Our drone's tail is an inverted V with a flat top, and it splits near the middle for transport. You have the right half's top.

The panel rises at 31 degrees and would meet the flat top's plane 108 mm right of the centre line. Its skins, about 1.1 mm thick, end 42 mm short of that corner. Panel and top share one symmetrical section, 168 mm chord and 11.5% thick. Positions along the chord run from the leading edge. The panel's spar, a 10 mm tube at 36 mm, stands 22 mm out of the skins. A web closes the panel at the back, its front face at 110.7 mm, and a control surface hangs behind it, so a spigot must end ahead of the web.

The left half ends 10 mm left of the centre line. From it come an 8 mm rod, also at 36 mm, which reaches 40 mm right of the centre, and a flat tongue, 30 × 7 mm, centred at 84 mm, which reaches 9 mm right. One M4 × 16 thumb screw with a 9 mm head goes down into a threaded insert in the tongue's middle, on the centre line. Up to 40 N of air load crosses the joint. 150 a year.

This part turns an aerofoil through 31 degrees and holds a spar, a rod and a tongue inside it. I sinter it in PA12, hollow with 1 mm walls, then fill and paint it. A mould would need cores that can't come out round the bend.

The corner is rounded to a 40 mm radius, measured to the chord plane. A spigot reaches 10 mm into the skins and is open inside, which also empties the powder.

Solid blocks stand only where load enters. One takes the spar in a 10.2 mm hole. Another guides the rod in 8.2 mm, which lets the halves slide together by hand. A third holds the tongue's slot, with 0.2 mm of play at the sides and below. Rod and tongue, 48 mm apart, keep the halves from twisting, so one screw is enough. A 9 mm boss rises 10.5 mm above the chord plane and gives the screw's head a level seat on the curved top.

The part in CadQuery (millimetres):

```python
"""Right tail top, as it sits in the aircraft: x forward, with the leading edge at x = -862; y to the left from the centre line; z up, with the flat top's chord plane at z = 272.8."""

import math
import cadquery as cq

WING_WALL = 1.15
LINING = WING_WALL + 0.1  # depth at which the spigot lies under the panel's outer surface
SLIP = 0.2  # play in slots and sockets
EDGE = 1.3  # half thickness of a trailing edge
BOOM_Y = 562
TAIL_LEAD_X, TAIL_CHORD, TAIL_SLOPE, TAIL_TOP_Y = -862, 168, 31, 108
TAIL_FOIL = (0.115, 0)
PANEL = (BOOM_Y - TAIL_TOP_Y) / math.cos(math.radians(TAIL_SLOPE))
TAIL_Z = PANEL * math.sin(math.radians(TAIL_SLOPE))
SKIN_SPAN = (62, 488)  # where the panel's skins start and end, along the panel from its foot at y = -562, z = 0
RUDDER_CHORD = 46


def cos(degrees):
    return math.cos(math.radians(degrees))


def tan(degrees):
    return math.tan(math.radians(degrees))


def slab(xs, ys, zs):
    """A block between two values on each axis."""
    return cq.Workplane("XY", origin=(xs[0], ys[0], zs[0])).box(xs[1] - xs[0], ys[1] - ys[0], zs[1] - zs[0], centered=False)


def foil_z(foil, chord, u, side):
    """Height of a four-digit aerofoil at the fraction u of its chord; side 1 is the top, -1 the underside."""
    half = 5 * foil[0] * (0.2969 * u**0.5 - 0.126 * u - 0.3516 * u**2 + 0.2843 * u**3 - 0.1036 * u**4)
    camber = foil[1] * ((0.8 * u - u * u) / 0.16 if u < 0.4 else (0.2 + 0.8 * u - u * u) / 0.36)
    return chord * (camber + side * half) + side * EDGE * u * u


def tail_curve(side, wall=0.0, end=1.0):
    """(x, z) from the leading edge to the fraction end, a wall's thickness inside the skin."""
    skin = lambda u: complex(TAIL_LEAD_X - u * TAIL_CHORD, foil_z(TAIL_FOIL, TAIL_CHORD, u, side))
    points = [(TAIL_LEAD_X - wall, 0)]
    for k in range(1, 17):
        u = min(end, 1 - wall / TAIL_CHORD) * (1 - cos(k * 90 / 16))
        way = skin(u + 1e-5) - skin(u - 1e-5)
        p = skin(u) + 1j * side * wall * way / abs(way) if k < 16 else skin(u) - 1j * side * wall
        points.append((p.real, p.imag))
    return points


def tail_z(x, wall=0.0):
    return foil_z(TAIL_FOIL, TAIL_CHORD, (TAIL_LEAD_X - x) / TAIL_CHORD, 1) - wall


def outline(y, z, top, under):
    """A closed profile across the span at y and z: a smooth top going aft and a smooth underside coming back."""
    return (
        cq.Workplane("XZ", origin=(0, y, z))
        .spline(top, parameters=list(range(len(top))))
        .lineTo(*under[0])
        .spline(under, parameters=list(range(len(under))))
        .close()
    )


def tail_section(y, z=0.0, wall=0.0, end=1.0):
    """The tail's aerofoil as a wire."""
    return outline(y, z, tail_curve(1, wall, end), tail_curve(-1, wall, end)[::-1])


def panel(s0, s1, wall=0.0, end=1.0):
    """A length of tail in panel axes: y along the panel, z across it."""
    return tail_section(s0, 0, wall, end).extrude(s0 - s1)


def panel_place(part):
    """Moves a part from panel axes to the right half, where they rise along +y."""
    return part.rotate((0, 0, 0), (1, 0, 0), TAIL_SLOPE).translate((0, -BOOM_Y, 0))


RUDDER_X = TAIL_LEAD_X - TAIL_CHORD + RUDDER_CHORD
RUDDER_NOSE = tail_z(RUDDER_X) - 0.3
NOSE_GAP = 1.5  # from the round nose of the panel's control surface to the web ahead of it; the spigot ends at that web
REAR_WEB_T = 4
POST_D = 11
TAIL_WALL, TAIL_SPIGOT, CORNER_R = 1.0, 10, 40
TAIL_SPAR, TAIL_SPAR_X, TAIL_SPAR_SPAN = (10, 8), TAIL_LEAD_X - 36, (24, SKIN_SPAN[1] + 22)
TAIL_WEB_X = RUDDER_X + RUDDER_NOSE + NOSE_GAP + REAR_WEB_T / 2
TAIL_SEAM_Y, TAIL_SCREW_X, TAIL_TONGUE, TAIL_SCREW_TOP, TAIL_JOINER = 10, -946, (30, 7), 10.5, (8, 80)
tail_u = lambda x: (TAIL_LEAD_X - x) / TAIL_CHORD
TAIL_BAY_U = tail_u(TAIL_WEB_X + REAR_WEB_T / 2 + 0.05)


def tail_spigot(root):
    """The spigot that is bonded into the skins' end, and its bore."""
    stations = [TAIL_LEAD_X - TAIL_CHORD * (0.05 + (TAIL_BAY_U - 0.062) * k / 10) for k in range(11)]
    top, under = ([(x, s * tail_z(x, LINING + 1.45)) for x in stations[::s]] for s in (1, -1))
    spigot = panel(root - TAIL_SPIGOT, root + 1, LINING, TAIL_BAY_U)
    throat = outline(root + 3, 0, top, under).extrude(TAIL_SPIGOT + 4)
    return spigot, throat


def spar_block(s0, s1):
    return slab((TAIL_SPAR_X - 6.5, TAIL_SPAR_X + 6.5), (s0, s1), (-20, 20))


def tail_elbow(start, seam, wall=0.0, end=1.0):
    """The right half's top, from start along the panel, round the corner and across to y = seam."""
    lead_in = CORNER_R * tan(TAIL_SLOPE / 2)
    corner_y = lead_in - TAIL_TOP_Y
    slope = panel_place(panel(start, PANEL - lead_in, wall, end))
    corner = tail_section(corner_y, TAIL_Z, wall, end).revolve(TAIL_SLOPE, (0, -CORNER_R), (1, -CORNER_R))
    level = tail_section(corner_y, TAIL_Z, wall, end).extrude(corner_y - seam)
    return slope.union(corner).union(level)


def tail_top(seam):
    """A tail half's top, on the right of the seam, with the blocks for spar, joiner and screw."""
    spigot, throat = tail_spigot(SKIN_SPAN[1])
    spar = spar_block(SKIN_SPAN[1] - 20, TAIL_SPAR_SPAN[1] + 2)
    joiner = spar_block(-TAIL_JOINER[1] / 2 - 2, seam + 1).translate((0, 0, TAIL_Z))
    screw = slab(
        (TAIL_SCREW_X - TAIL_TONGUE[0] / 2 - 2, TAIL_SCREW_X + TAIL_TONGUE[0] / 2 + 2),
        (min(-TAIL_SEAM_Y - 2, seam - 4), seam + 1),
        (-20, 20),
    ).translate((0, 0, TAIL_Z))
    hollow = (
        tail_elbow(SKIN_SPAN[1] + 1.5, seam - 1.5, TAIL_WALL, 0.92)
        .cut(panel_place(spar))
        .cut(joiner)
        .cut(screw)
    )
    spar_bore = (
        cq.Workplane("XZ", origin=(TAIL_SPAR_X, 400, 0))
        .circle((TAIL_SPAR[0] + SLIP) / 2)
        .extrude(400 - TAIL_SPAR_SPAN[1] - 0.1)
    )
    joiner_bore = (
        cq.Workplane("XZ", origin=(TAIL_SPAR_X, 20, TAIL_Z))
        .circle((TAIL_JOINER[0] + SLIP) / 2)
        .extrude(20 + TAIL_JOINER[1] / 2 + 0.1)
    )
    return (
        tail_elbow(SKIN_SPAN[1], seam)
        .union(panel_place(spigot))
        .cut(hollow)
        .cut(panel_place(throat.cut(spar)))
        .cut(panel_place(spar_bore))
        .cut(joiner_bore)
    )


def tail_tongue(play):
    return slab(
        (-TAIL_TONGUE[0] / 2 - play, TAIL_TONGUE[0] / 2 + play),
        (-TAIL_SEAM_Y + 1 - play, TAIL_SEAM_Y + 1),
        (-TAIL_TONGUE[1] / 2 - play, TAIL_TONGUE[1] / 2),
    ).translate((TAIL_SCREW_X, 0, TAIL_Z))


post = cq.Workplane("XY", origin=(TAIL_SCREW_X, 0, TAIL_Z)).circle((POST_D - 2) / 2).extrude(TAIL_SCREW_TOP)
screw_hole = cq.Workplane("XY", origin=(TAIL_SCREW_X, 0, TAIL_Z - 6.5)).circle(4.5 / 2).extrude(26.5)

result = tail_top(TAIL_SEAM_Y - 0.05).union(post).cut(tail_tongue(SLIP)).cut(screw_hole)
```
